Door through which operators load wafer carriers by hand. It swings 180° about a vertical axis. 20 a year, for a clean, dry room.

- Datum: front lower corner of the opening, y rearward, z up. The opening is 486 × 436 mm (y × z), in a 2 mm skin, flush with the door. Gap all round: 3 mm.
- Two torque hinges turn about y 484.5. Their leaves pass through the rear gap and lie behind the door, on M5 studs at y 468.5 and z 89, 107, 369 and 387.
- A snap-in latch, 28 mm square, sits at y 38, z 218. Its bolt slides forward and catches behind the skin.
- A steel bracket for the interlock's magnet sits inside, at y 93 to 133 and z 385 to 415.
- Between z 10 and 48, a carrier drawer comes within 15 mm of the outer skin.

The door is a flat 480 × 430 mm sheet, stiffened only along its top and bottom by flanges 16 mm deep. The upright edges stay plain on purpose: a flange at the rear would cut across the hinge leaves, and one in front would block the latch bolt. The lower flange ends below the drawer, so its depth does no harm.

I chose 2 mm DC01, the thickness of the surrounding skin. It takes the magnet's bracket by welding, and the hinge studs are pressed into four 5 mm holes, so no screw heads stand out. The latch snaps into a 28.2 mm square hole.

The door weighs about 3.4 kg, with its middle 0.24 m from the hinge axis. That makes 8 N m, which the hinges, 280 mm apart, take as about 29 N each way.

Outline and holes are laser-cut in one set-up, then two folds finish the shape. Powder coating follows the welding.

The model, in build123d:

```python
"""Loader door. The origin is on its outer face, in the middle of its lower edge: at y 243, z 3 from the brief's datum. x points into the cabinet."""

import math
from typing import NamedTuple
from build123d import *

UP = (0, 0, 1)
LEFT = (-1, 0, 0)
RIGHT = (1, 0, 0)
FRONT = (0, -1, 0)
BACK = (0, 1, 0)
SIDES = (-1, 1)
CUT = Mode.SUBTRACT
T = 2  # sheet, and its inside bend radius
CAP = "ISO4762"
STUD = "STUD"


def pm(half, centre=0):
    """Two places, half to each side of centre."""
    return centre - half, centre + half


def inset(span, by=2 * T):
    """A span drawn in at both ends, as a rule to what stays flat between two bends."""
    return span[0] + by, span[1] - by


def grid(xs, ys, zs):
    xs, ys, zs = (v if isinstance(v, tuple) else (v,) for v in (xs, ys, zs))
    return [(x, y, z) for x in xs for y in ys for z in zs]


def seat(at, out, along=None):
    """A place whose z axis points out of a face."""
    return Location(Plane(origin=at, x_dir=along, z_dir=out))


class Screws(NamedTuple):
    """Like screws of one joint. grip is what they pass before the thread; seats are where their heads bear."""
    m: float
    length: float
    grip: float
    seats: list
    kind: str

    @property
    def size(self):
        return f"{self.kind} M{self.m}x{self.length}"

    def on(self, *places):
        return self._replace(seats=[place * at for place in places for at in self.seats])

    def also(self, out, points):
        return self._replace(seats=self.seats + [seat(p, out) for p in points])


def screws(m, length, grip, out, points, kind=CAP):
    return Screws(m, length, grip, [seat(p, out) for p in points], kind)


DECK_Z = 1060
LEFT_X = -715
FRONT_Y = -720
HATCH_X = 309
HATCH_Z = 805
DOOR_GAP = 3
LOADER_Y = 1030
DOOR_Y, DOOR_Z = pm(240, LOADER_Y), (575, 1005)  # loader door
HINGE_STANDOFF = 7
LATCH_W = 28
LATCH_INSET = 35
HATCH_AXIS = (0, FRONT_Y - HINGE_STANDOFF, HATCH_Z - DOOR_GAP / 2)
DOOR_AXIS = (LEFT_X - HINGE_STANDOFF, DOOR_Y[1] + DOOR_GAP / 2, sum(DOOR_Z) / 2)
HINGES = [Pos(x, 0, 0) * seat(HATCH_AXIS, LEFT, UP) for x in pm(228)] + [Pos(0, 0, z) * seat(DOOR_AXIS, UP, FRONT) for z in pm(140)]
LATCHES = [seat((s * (HATCH_X - LATCH_INSET), -632, DECK_Z), UP, (s, 0, 0)) for s in SIDES] + [seat((LEFT_X, DOOR_Y[0] + LATCH_INSET, DOOR_AXIS[2]), LEFT, FRONT)]
DOOR_STUDS = screws(5, 12, 5, FRONT, grid(16, HINGE_STANDOFF, (11, 29)), STUD).on(*HINGES)


def datum(x, y, z):
    """A piece dimensioned in the machine's coordinates, with its own origin at this point."""
    return Locations((-x, -y, -z))


def outline(points):
    """A face inside the corners (u, v) or (u, v, radius)."""
    runs = []
    for before, here, after in zip(points[-1:] + points[:-1], points, points[1:] + points[:1]):
        corner, radius = Vector(here[:2]), here[2] if len(here) > 2 else 0
        a, b = (Vector(before[:2]) - corner).normalized(), (Vector(after[:2]) - corner).normalized()
        half = math.radians(a.get_angle(b)) / 2
        leg = radius / math.tan(half)
        runs.append([corner + a * leg, corner + (a + b).normalized() * (radius / math.sin(half) - radius), corner + b * leg] if radius else [corner])
    edges = []
    for run, following in zip(runs, runs[1:] + runs[:1]):
        if len(run) == 3:
            edges.append(Edge.make_three_point_arc(*run))
        if (run[-1] - following[0]).length > 1e-6:
            edges.append(Edge.make_line(run[-1], following[0]))
    return Face(Wire(edges))


def prism(axis, span, points, mode=Mode.ADD):
    """Extrudes an outline over a span of an axis. Its corners are (y, z) for X, (x, z) for Y and (x, y) for Z."""
    plane, way = {"X": (Plane.YZ, RIGHT), "Y": (Plane.XZ, BACK), "Z": (Plane.XY, UP)}[axis]
    sketch = Pos(Vector(way) * min(span)) * (plane * outline(points))
    add(Solid.extrude(sketch, Vector(way) * abs(span[1] - span[0])), mode=mode)


def block(xs, ys, zs, mode=Mode.ADD):
    with Locations((min(xs), min(ys), min(zs))):
        Box(*(abs(b - a) for a, b in (xs, ys, zs)), align=Align.MIN, mode=mode)


def along_screws(joint, d, start, end):
    add([at * Pos(0, 0, -end) * Solid.make_cylinder(d / 2, end - start) for at in joint.seats], mode=CUT)


def stud_holes(*joints):
    for joint in joints:
        along_screws(joint, joint.m, 0, T)


def fold(axis, span, path, t=T):
    """Bent sheet over a span of an axis. The metal lies left of the path; bends have radius t inside unless a corner gives its own."""
    spots = [Vector(p[:2]) for p in path]
    ways = [(b - a).normalized() for a, b in zip(spots, spots[1:])]
    near, far = [], []
    for given, spot, a, b in zip(path, spots, ways[:1] + ways, ways + ways[-1:]):
        turn = round(a.cross(b).Z, 6)
        offset = spot + Vector(-a.Y - b.Y, a.X + b.X) * (t / (1 + a.dot(b)))
        radius = given[2] if len(given) > 2 else 2 * t if turn > 0 else t
        near.append((spot.X, spot.Y, radius if turn else 0))
        far.append((offset.X, offset.Y, radius - math.copysign(t, turn) if turn else 0))
    prism(axis, span, near + far[::-1])


def latch_holes():
    with Locations(LATCHES):
        block(pm(LATCH_W / 2 + 0.1), pm(LATCH_W / 2 + 0.1), (-T, 0), CUT)


with BuildPart() as p, datum(LEFT_X, LOADER_Y, DOOR_Z[0]):
    block((LEFT_X, LEFT_X + T), DOOR_Y, inset(DOOR_Z))
    fold("Y", inset(DOOR_Y), [(LEFT_X + 16, DOOR_Z[1]), (LEFT_X, DOOR_Z[1]), (LEFT_X, DOOR_Z[0]), (LEFT_X + 16, DOOR_Z[0])])
    latch_holes()
    stud_holes(DOOR_STUDS)

result = p.part
```
